Design the contact that grounds a pluggable module's shell to the mouth of its cage. It sits on a neck 13.05 × 8.05 mm, which runs from 1.3 to 5.6 mm behind the cage's stop; ahead of it, the body steps down by another 0.25 mm per side. The cover, whose outside is 13.55 × 8.55 mm, overlaps everything behind 3.2 mm. The cage's walls lie about 0.2 mm outside that section, but the module may be pushed flat against any of them and the contact must spring back. A latch needs a 7 mm wide opening in the middle of the belly side. Insertion friction should stay near 1 N, and 100,000 are needed each year.

There is 0.25 mm per side for cover and contact together, and the contact must survive being pressed flush. Both point to very thin, hard strip: stainless spring steel 301, 0.05 mm, from a progressive die.

A band 2.2 mm wide lies under the cover and clips round the neck, with its ends 7 mm apart for the latch. From it, 13 fingers reach forward: five on the top, three on each side and two beside the opening. Their crests stand 0.37 mm proud. Pressed flush over a 2.1 mm length, they see 1.5 × 195,000 × 0.05 × 0.37 / 2.1² = about 1,230 MPa; strip of 0.1 mm would double that. Full-hard 301 yields at only about 965 MPa and would take a set, so the strip must be ordered in the temper of 1,700 MPa tensile strength, which yields above 1,400 MPa.

At the usual 0.15 mm of deflection each gives about 0.2 N, so friction stays under 1 N. The tips dip below the crests, so they don't catch on the way out, and sink into the step ahead of the neck. On the belly side 7.5 mm stays without contact, the price of the latch's opening.

CAD program (CadQuery, mm):

```python
"""EMI collar, belly up: the latch's opening is at +z. The cage's stop is at x = 0, and the neck's middle at y = z = 0."""

import cadquery as cq

WIDTH = 13.55
HEIGHT = 8.55
COVER_T = 0.2
COLLAR_T, COLLAR_R, BAND_X, BAND_END, BAND_GAP = 0.05, 0.4, 3.3, 5.5, 7
FINGER_W, FINGER_PITCH = 2.1, 2.4
SIDE_FINGERS, TOP_FINGERS = ([(k - (count - 1) / 2) * FINGER_PITCH for k in range(count)] for count in (3, 5))
NECK_W, NECK_H = (size - 2 * (COVER_T + COLLAR_T) for size in (WIDTH, HEIGHT))
BAND_Y, BAND_Z = (NECK_W + COLLAR_T) / 2, (NECK_H + COLLAR_T) / 2
FINGER_PATH = [(BAND_X, 0), (3, 0), (1.1, 0.58), (0.15, 0.4)]  # the tip stays off the groove's floor until the crest is flush with the shell
FINGER_ROWS = [(0, BAND_Z, [TOP_FINGERS[0], TOP_FINGERS[-1]]), (90, BAND_Y, SIDE_FINGERS), (180, BAND_Z, TOP_FINGERS), (270, BAND_Y, SIDE_FINGERS)]


def beside(path, distance):
    """The path moved sideways by this distance, with sharp corners."""
    points = [cq.Vector(x, y, 0) for x, y in path]
    normals = [(b - a).normalized().cross(cq.Vector(0, 0, 1)) for a, b in zip(points, points[1:])]
    normals = [normals[0], *normals, normals[-1]]
    moved = [p + (m + n) * (distance / (1 + m.dot(n))) for p, m, n in zip(points, normals, normals[1:])]
    return [(p.x, p.y) for p in moved]


def edge_at(corner):
    """Selects the finger's cross edge at this corner of its section."""
    return cq.selectors.NearestToPointSelector((corner[0], 0, corner[1]))


upper, lower = beside(FINGER_PATH, COLLAR_T / 2), beside(FINGER_PATH, -COLLAR_T / 2)
finger = (
    cq.Workplane("XZ")
    .polyline(upper + lower[::-1])
    .close()
    .extrude(FINGER_W / 2, both=True)
    .edges(edge_at(upper[1]) + edge_at(lower[2]))
    .fillet(COLLAR_R)
    .edges(edge_at(lower[1]) + edge_at(upper[2]))
    .fillet(COLLAR_R + COLLAR_T)
)

gap = (
    cq.Workplane("YZ", origin=(BAND_X, 0, BAND_Z))
    .rect(BAND_GAP, 2 * COLLAR_T)
    .extrude(BAND_END - BAND_X)
)
collar = (
    cq.Workplane("YZ", origin=(BAND_X, 0, 0))
    .rect(NECK_W + 2 * COLLAR_T, NECK_H + 2 * COLLAR_T)
    .extrude(BAND_END - BAND_X)
    .edges("|X")
    .fillet(COLLAR_R + COLLAR_T)
    .faces("|X")
    .shell(-COLLAR_T)
    .cut(gap)
)
for turn, reach, places in FINGER_ROWS:
    for place in places:
        collar = collar.union(finger.translate((0, place, reach)).rotate((0, 0, 0), (1, 0, 0), turn))

result = collar
```
